An outdoor substation transformer passes its 480 V conductors to the switchgear through a sheet-steel throat, and this part keeps rain and dust out of the bolted joint between the two flanges. Measured from the middle of the joint, the throat's flange is 1208 × 805 mm and 6 mm thick, with an opening of 1126 × 693 mm and 26 holes of 11 mm for M10 bolts on a 1178 × 765 mm border, nine along each long side and six up each short side; the switchgear has the same holes. Both flanges are welded and left unmachined, there is no pressure inside, the air runs from −15 to 40 °C, and 150 are needed a year.

The joint must keep out weather, not pressure, and its two welded flanges will not be quite flat. I cut the gasket in one piece from closed-cell foam, which soaks up no water and follows an uneven face under little force. Solid rubber would need more bolt force, and a 6 mm flange could bow between bolts up to 153 mm apart.

The foam is 6 mm thick as cut and is drawn down to 4 mm, so a third of its thickness is there to take up waviness. Outline, opening and the 26 holes of 11 mm follow the flange. That leaves an unbroken band between holes and opening, 20.5 mm wide on the short sides and 30.5 mm on the long ones, so water that creeps in along a bolt still meets a seal.

The model, in build123d:

```python
"""Throat gasket."""

from build123d import *

CLEAR = {4: 4.5, 5: 5.5, 6: 6.6, 8: 9, 10: 11, 12: 13.5, 16: 18, 20: 22}
FOAM_FREE = 6
TOP_Z = 2565
THROAT_W = 1150
THROAT_H = 717
FLANGE_W = 1208
FLANGE_H = 805
FLANGE_EDGE = (15, 20)
CUT = Mode.SUBTRACT


def row(count, pitch, middle=0):
    return [middle + (k - (count - 1) / 2) * pitch for k in range(count)]


def border(counts, pitches):
    """The outer places of a grid."""
    us, vs = row(counts[0], pitches[0]), row(counts[1], pitches[1])
    return [(u, v) for u in us for v in vs if u in (us[0], us[-1]) or v in (vs[0], vs[-1])]


def slab(wide, high, z0, z1, at=(0, 0), radius=0, mode=Mode.ADD):
    """A rectangle, extruded from z0 to z1."""
    with BuildSketch(Plane((*at, z0))) as sketch:
        RectangleRounded(wide, high, radius) if radius else Rectangle(wide, high)
    extrude(sketch.sketch, z1 - z0, mode=mode)


def holes(across, places, plane=Plane.XY):
    """Through holes, square to a plane."""
    with Locations(plane), Locations(*places):
        Cylinder(across / 2, 2 * TOP_Z, mode=CUT)


def plate(wide, high, thick, *bores, radius=0, window=None):
    """A flat piece on z = 0; each bore is (diameter, places)."""
    with BuildPart() as piece:
        slab(wide, high, 0, thick, radius=radius)
        if window:
            slab(*window, 0, thick, radius=4, mode=CUT)
        for across, places in bores:
            holes(across, places)
    return piece.part


FLANGE_SPAN = (FLANGE_W - 2 * FLANGE_EDGE[0], FLANGE_H - 2 * FLANGE_EDGE[1])
FLANGE_HOLES = border((9, 6), (FLANGE_SPAN[0] / 8, FLANGE_SPAN[1] / 5))  # for the switchgear
THROAT_WINDOW = (THROAT_W - 24, THROAT_H - 24)

result = plate(FLANGE_W, FLANGE_H, FOAM_FREE, (CLEAR[10], FLANGE_HOLES), window=THROAT_WINDOW)
```
